- Job: the large push control on top of a child's talking cube; it works a switch below.
- Datum: the control's vertical axis and the housing's top face. Heights are for the raised position.
- Well in the housing: 59 mm across, floor at −3.4. Four bosses on it, 5.4 mm across at radius 24, reach −1.8.
- Standpipe in the well: 15.6 mm outside, top at +3.5. It is the lower stop after 1.5 mm of travel.
- Guide bore: 9.3 mm at +3, narrowing by half a degree a side down to −32.
- Switch top: −32.5.
- Cross pin, 2 x 12 mm, at −28.8; it runs in slots of the guide and is the upper stop.
- Return spring: 18 mm outside, round the standpipe, 8.4 mm long as fitted.
- Loads: 50 N push, 90 N pull, presses anywhere on the face.
- Indoors, with spilt drinks. 10,000 a year.

The part has to be wide for the hand yet guided only at its middle, so I make it a shallow cup with a long stem, moulded in one piece of ABS. At 58.4 mm it leaves 0.3 mm a side in the well.

The top is 2 mm thick and the skirt 1.3 mm. Eight ribs stiffen the top, and their inner ends centre the spring. Pressed down, the skirt stays 0.7 mm off the well's floor, more than the 0.3 mm that play in the guide lets the rim tilt.

The stem tapers with the guide's bore, so the play stays even. It is hollow, which keeps its wall between 1.1 and 1.7 mm. The pin's hole is 1.9 mm for a press fit. A 90 N pull bears on it with 90 / (2 x 2 x 1.1) = 20 MPa. The gate sits in a pocket 0.4 mm deep in the skirt's edge, so its stub can't rub the well.

The part in CadQuery (millimetres):

```python
"""Disc. Its face lies at z = 0, which is 7 mm above the housing's top face.

SIDE, CROSS_PIN_Z, TOP_BOARD_Z and DISC_Z are heights from the housing's underside.
"""

from math import radians, tan
import cadquery as cq

DRAFT = 1
FINE_DRAFT = 0.5  # the stem and its bore, polished
RIB = 1.3
ROOT_R = 0.5  # at the roots of bosses and walls
LEAD_IN = 0.4
PLAY = 0.3  # a side, round the controls
SIDE = 90
DISC_D, DISC_PROUD, DISC_EDGE_R = 58.4, 7, 1.2
DISC_TOP = 2
DISC_WALL = 1.3
DISC_H = 8.2
DISC_RIBS = 8
DISC_RIB_H = 4
STEM_D = 9
STEM_BORE = 6.2
CROSS_PIN_D = 2
CROSS_PIN_L = 12
CROSS_PIN_Z = 61.2
GATE_POCKET_W, GATE_POCKET_H, GATE_POCKET_DEPTH = 6, 0.8, 0.4  # in the skirt's edge, below the well's rim
FIT = 0.1
SPRING_D = 18
DOME_H = 5
TOP_BOARD_Z = 52.5
DISC_Z = SIDE + DISC_PROUD
STEM_L = DISC_Z - TOP_BOARD_Z - DOME_H


def lean(height, angle=FINE_DRAFT):
    return height * tan(radians(angle))


def peg(diameter, height, draft=FINE_DRAFT):
    """A drafted round post with a lead-in at its tip, hanging from z = 0."""
    tip_r = diameter / 2 - lean(height, draft)
    return (
        cq.Workplane("XZ")
        .polyline([
            (0, 0),
            (diameter / 2, 0),
            (tip_r + lean(LEAD_IN, draft), LEAD_IN - height),
            (tip_r - LEAD_IN, -height),
            (0, -height),
        ])
        .close()
        .revolve(360, (0, 0, 0), (0, 1, 0))
    )


def rings(body, z):
    """The round edges at height z."""
    return body.edges().filter(lambda e: e.geomType() == "CIRCLE" and abs(e.Center().z - z) < FIT)


def disc_body():
    """The disc's outside, with its face at z = 0."""
    return (
        cq.Workplane("XY", origin=(0, 0, -DISC_H))
        .circle(DISC_D / 2)
        .extrude(DISC_H, taper=DRAFT)
        .faces(">Z")
        .edges()
        .fillet(DISC_EDGE_R)
    )


def gate_pocket():
    """Runs outward from the pocket's floor, which lies in the skirt toward +Y."""
    half = GATE_POCKET_W / 2
    half_top = half - GATE_POCKET_H / tan(radians(60))
    return (
        cq.Workplane("XZ", origin=(0, DISC_D / 2 - GATE_POCKET_DEPTH, -DISC_H))
        .polyline([(-half, 0), (half, 0), (half_top, GATE_POCKET_H), (-half_top, GATE_POCKET_H)])
        .close()
        .extrude(-DISC_D)
    )


rim = DISC_D / 2
hollow = (
    cq.Workplane("XY", origin=(0, 0, -DISC_H))
    .circle(rim - DISC_WALL)
    .extrude(DISC_H - DISC_TOP, taper=DRAFT)
)
disc = disc_body().cut(hollow)

# Hollow stem with a hole for the cross pin, and ribs whose inner ends seat the spring
disc = disc.union(peg(STEM_D, STEM_L - DISC_TOP).translate((0, 0, -DISC_TOP)))
disc = rings(disc, -DISC_TOP).fillet(ROOT_R)
bore = (
    cq.Workplane("XY", origin=(0, 0, -STEM_L))
    .circle(STEM_BORE / 2)
    .extrude(STEM_L - DISC_TOP, taper=FINE_DRAFT)
)
cross_pin = (
    cq.Workplane("YZ", origin=(0, 0, CROSS_PIN_Z - DISC_Z))
    .circle((CROSS_PIN_D - FIT) / 2)
    .extrude(CROSS_PIN_L / 2, both=True)
)
disc = disc.cut(bore).cut(cross_pin)

rib_l = rim - SPRING_D / 2 - PLAY - DISC_WALL
rib_w = RIB - FIT
rib_lean = 2 * lean(DISC_RIB_H, DRAFT)
rib = (
    cq.Workplane("XY", origin=(SPRING_D / 2 + 2 * PLAY + rib_l / 2, 0, -DISC_TOP - DISC_RIB_H))
    .rect(rib_l - rib_lean, rib_w - rib_lean)
    .workplane(offset=DISC_RIB_H)
    .rect(rib_l, rib_w)
    .loft(ruled=True)
)
for i in range(DISC_RIBS):
    disc = disc.union(rib.rotate((0, 0, 0), (0, 0, 1), i * 360 / DISC_RIBS))

# A pocket keeps the gate's vestige off the wall of the well
disc = disc.cut(gate_pocket())

result = disc
```
